- First gear of a rock cutter's drive. It sits on the hydraulic motor's shaft and turns at about 100 rpm.
- Mates with a gear of 41 teeth, module 6, 25° pressure angle and 94 mm face width, at a centre distance of 243 mm.
- The shaft has a 33-tooth spline of module 2, 70 mm over the tips and 61.6 mm over the roots. Its shoulder meets the gear's motor-side face. The shaft ends 72 mm from that shoulder, with an M16 thread for the screw and washer plate (86 mm across, 10 mm thick) that hold the gear on.
- Clear width inside the case: 100 mm.
- The motor must come out through a 260 mm bore with the gear still on.
- Torque up to 8 kNm, with shocks from the rock; oil bath.
- The maker has no gear grinder.
- Ten a year.

The centre distance gives 2 × 243 / 6 − 41 = 40 teeth. The gear is then 252 mm over the tips and passes the 260 mm bore. Forty and 41 share no factor, so wear spreads over all tooth pairs.

Tooth force is 8 kNm / 0.12 m = 67 kN. With shocks on top, I use 16MnCr5, case hardened for a hard flank on a tough core. The flanks stay as hobbed, so each tooth is cut 0.3 mm thin to leave room for hardening distortion.

The hub is 96 mm long, 1 mm proud of the teeth on each side, which leaves 2 mm to each case wall. A 90 mm recess, 23 mm deep, sinks the washer plate and screw head into the far side, because the case has no room for them outside. The broached spline keeps 73 mm of length. The blank is turned, then hobbed and broached, and hardened last.

The model, in CadQuery:

```python
"""Pinion. It turns about z; z = 0 is at half its width, and the motor is on the +z side."""

import math
import cadquery as cq

GEAR_MODULE, GEAR_ANGLE, GEAR_TEETH, GEAR_WIDTH, GEAR_HUB, BACKLASH = 6, 25, 40, 94, 96, 0.3
SPLINE_MODULE = 2
SPLINE_PLAY = 0.1
MOTOR_SPLINE = 33
PINION_FLOOR = -25


def spot(z):
    return z.real, z.imag


def rect(r, angle):
    """The complex number of this radius and angle in radians."""
    return complex(r * math.cos(angle), r * math.sin(angle))


def polar(r, angle):
    return r * math.cos(math.radians(angle)), r * math.sin(math.radians(angle))


def gear(module, teeth, backlash=BACKLASH, angle=20, tip=1, root=1.25):
    """Involute teeth of this pressure angle, one of them on +x; their roots are those that a hob leaves."""
    pitch, pressure = module * teeth / 2, math.radians(angle)
    base, deep = pitch * math.cos(pressure), root * module
    half = (math.pi * module / 2 - backlash) / (2 * pitch)
    nose = 0.25 * module
    corner, foot = half * pitch + (deep - nose) * math.tan(pressure) + nose / math.cos(pressure), []
    for slope in map(math.radians, (0, 25, 45, 80 - angle, 90 - angle)):
        roll = (nose - deep) * math.tan(slope)
        foot.append((complex(pitch - deep + nose, roll) - rect(nose, slope)) * rect(1, (corner - roll) / pitch))
    low = max(abs(foot[-1]), base)
    radii = [low + (pitch + tip * module - low) * (k / 5) ** 1.5 for k in range(6)]
    flank = []
    for r in radii:
        a = math.acos(base / r)
        flank.append(rect(r, half + math.tan(pressure) - pressure - math.tan(a) + a))
    foot[-1] = flank[0]

    step = rect(1, math.tau / teeth)
    half_step = rect(1, math.pi / teeth)
    profile = cq.Workplane("XY").moveTo(*spot(foot[0].conjugate()))
    for k in range(teeth):
        way = rect(1, math.tau * k / teeth)
        for run in (foot, flank):
            profile = profile.spline([spot(way * p.conjugate()) for p in run[1:]], includeCurrent=True)
        profile = profile.threePointArc(spot(way * abs(flank[-1])), spot(way * flank[-1]))
        for run in (flank, foot):
            profile = profile.spline([spot(way * p) for p in run[-2::-1]], includeCurrent=True)
        profile = profile.threePointArc(
            spot(way * abs(foot[0]) * half_step), spot(way * step * foot[0].conjugate())
        )
    return profile.close()


def plain_gear(module, teeth, backlash, tip, root):
    """Teeth with straight flanks; here, those of the spline."""
    pitch, half = module * teeth / 2, math.pi * module / 4 - backlash / 2
    steps = [
        (pitch - root * module, half + root * module * 0.36),
        (pitch, half),
        (pitch + tip * module, half - tip * module * (0.36 + 2.4 / teeth)),
    ]
    tooth = [(r, -math.degrees(w / r)) for r, w in steps] + [(r, math.degrees(w / r)) for r, w in reversed(steps)]
    points = [polar(r, 360 * k / teeth + a) for k in range(teeth) for r, a in tooth]
    return cq.Workplane("XY").polyline(points).close()


def spline_bore(teeth):
    return SPLINE_MODULE * (teeth - 2) + 0.4


def spline_hole(teeth):
    """The section of the broach."""
    return plain_gear(SPLINE_MODULE, teeth, -SPLINE_PLAY, 1.2, 1)


def spur_gear(teeth, *bore):
    """The bore is a profile of (radius, level), upward. The case-hardened flanks stay as hobbed, for want of a gear grinder"""
    hub = GEAR_HUB / 2
    rim = gear(GEAR_MODULE, teeth, angle=GEAR_ANGLE).extrude(GEAR_WIDTH).translate((0, 0, -GEAR_WIDTH / 2))
    core = (
        cq.Workplane("XY", origin=(0, 0, -hub))
        .circle(GEAR_MODULE * (teeth - 4) / 2)
        .extrude(GEAR_HUB)
        .faces("|Z")
        .edges()
        .chamfer(1)
    )
    hole = (
        cq.Workplane("XZ")
        .polyline([
            (0, -hub), (bore[0][0] + 1, -hub), (bore[0][0], 1 - hub),
            *bore[1:-1],
            (bore[-1][0], hub - 1), (bore[-1][0] + 1, hub), (0, hub),
        ])
        .close()
        .revolve(360, (0, 0, 0), (0, 1, 0))
    )
    return rim.union(core).cut(hole)


r, hub = spline_bore(MOTOR_SPLINE) / 2, GEAR_HUB / 2
broach = spline_hole(MOTOR_SPLINE).extrude(2 * GEAR_HUB).translate((0, 0, -GEAR_HUB))

result = spur_gear(GEAR_TEETH, (45, -hub), (45, PINION_FLOOR), (r, PINION_FLOOR), (r, hub)).cut(broach)
```
